Background: a gearmotor stands shaft down over a steel plate and drives a gear wheel beside it. This part holds the motor. Heights are from the plate; the datum in plan is the motor's centre line.

1. Motor: 37 mm across, its face at 32 mm. Six M3 holes on a 31 mm circle, the first at 30 degrees from x, take screws no more than 3 mm deep.
2. Its shaft is 7 mm off centre along x, with a boss 12 mm across and 6.5 mm long.
3. A pinion 36 mm across turns on that shaft, from 7 to 25 mm high. It meshes with the wheel on the +x side, which must stay open.
4. The plate has M3 threads at x ±15, y ±32.
5. The gear mesh must be adjustable by 0.5 mm either way along x.
6. A stalled motor pushes with 35 N at the teeth.

Ten are needed each year, for indoor use.

The pinion has to turn under the motor and reach its wheel through an open side. A hat shape does that: a top, two walls and two feet, open at both ends. It is one strip of 2 mm 5052 aluminium, laser-cut and bent four times.

The sheet's thickness suits the motor. A stock M3 x 5 screw through 2 mm goes 3 mm deep, exactly what the motor allows.

The hat is 48 mm wide outside, so the 36 mm pinion has 4 mm to each wall. The walls are 44 mm long. Even as free posts 30 mm high, sharing 35 N, they see 17.5 × 30 / 29 mm³ = 18 MPa.

Holes of 4 mm in the feet let the bracket slide 0.5 mm either way on its M3 screws. Some motor holes come within 2.3 mm of a bend, where bending could pull them out of round, so the screw holes are drilled afterwards.

The model, in build123d:

```python
"""Lift bracket."""

import math
from build123d import *

CLEAR = {3: 3.4, 4: 4.5}  # ISO 273 clearance holes
SHEET_T, BEND_R = 2, 2.5  # thickness of the sheet, inner radius of its bends
CORNER_R = 2  # corners of cut sheet
PLATE_T = 3
LOW_Z = 227
LOW_TOP = LOW_Z + PLATE_T
MOTOR_OFFSET = 7
MOTOR_PCD = 31
MOTOR_BOSS_HOLE = 12.3
LIFT_MOTOR_Z = 262
HAT_L, HAT_W, HAT_FEET, HAT_SCREWS = 44, 48, 76, (30, 64)  # lift bracket
HAT_HOLE = 4  # wide holes in its feet: it slides 0.5 either way to set the mesh


def sin(angle):
    return math.sin(math.radians(angle))


def cos(angle):
    return math.cos(math.radians(angle))


def polar(radius, angle, side=0):
    return radius * cos(angle) - side * sin(angle), radius * sin(angle) + side * cos(angle)


def circle_of(diameter, count, start=0, about=(0, 0)):
    return [(about[0] + x, about[1] + y) for x, y in (polar(diameter / 2, start + 360 * k / count) for k in range(count))]


def grid_of(size, about=(0, 0)):
    return [(about[0] + i * size[0] / 2, about[1] + j * size[1] / 2) for i in (-1, 1) for j in (-1, 1)]


def bent_section(plane, middle, thickness, radius):
    """Section of bent sheet, from the corner points of its middle line."""
    points = [Vector(p) for p in middle]
    ways = [(b - a).normalized() for a, b in zip(points, points[1:])]
    normals = [Vector(-w.Y, w.X) for w in ways]
    mitres = [normals[0], *((a + b) / (1 + a.dot(b)) for a, b in zip(normals, normals[1:])), normals[-1]]
    left, right = ([p + m * (side * thickness / 2) for p, m in zip(points, mitres)] for side in (1, -1))
    with BuildSketch(plane) as section:
        with BuildLine():
            Polyline(*left, *reversed(right), close=True)
        make_face()
        for k in range(1, len(points) - 1):
            inner, outer = (left[k], right[k]) if ways[k - 1].cross(ways[k]).Z > 0 else (right[k], left[k])
            fillet(section.vertices().sort_by_distance(inner)[0], radius)
            fillet(section.vertices().sort_by_distance(outer)[0], radius + thickness)
    return section.sketch


HAT_HOLES = grid_of(HAT_SCREWS)
HAT_MOTOR_HOLES = circle_of(MOTOR_PCD, 6, 30)
HAT_H = LIFT_MOTOR_Z - LOW_TOP
HAT_HALF = [((HAT_W - SHEET_T) / 2, HAT_H - SHEET_T / 2), ((HAT_W - SHEET_T) / 2, SHEET_T / 2), (HAT_FEET / 2, SHEET_T / 2)]
HAT_LINE = [(-y, z) for y, z in reversed(HAT_HALF)] + HAT_HALF

with BuildPart() as bracket:
    extrude(bent_section(Plane.YZ, HAT_LINE, SHEET_T, BEND_R), HAT_L / 2, both=True)
    ends = bracket.edges().filter_by(Axis.Z).group_by(Axis.Y)
    fillet(ends[0] + ends[-1], CORNER_R)
    with Locations((MOTOR_OFFSET, 0)):
        Hole(MOTOR_BOSS_HOLE / 2)
    with Locations(*HAT_MOTOR_HOLES):
        Hole(CLEAR[3] / 2)
    with Locations(*HAT_HOLES):
        Hole(HAT_HOLE / 2)

result = bracket.part
```
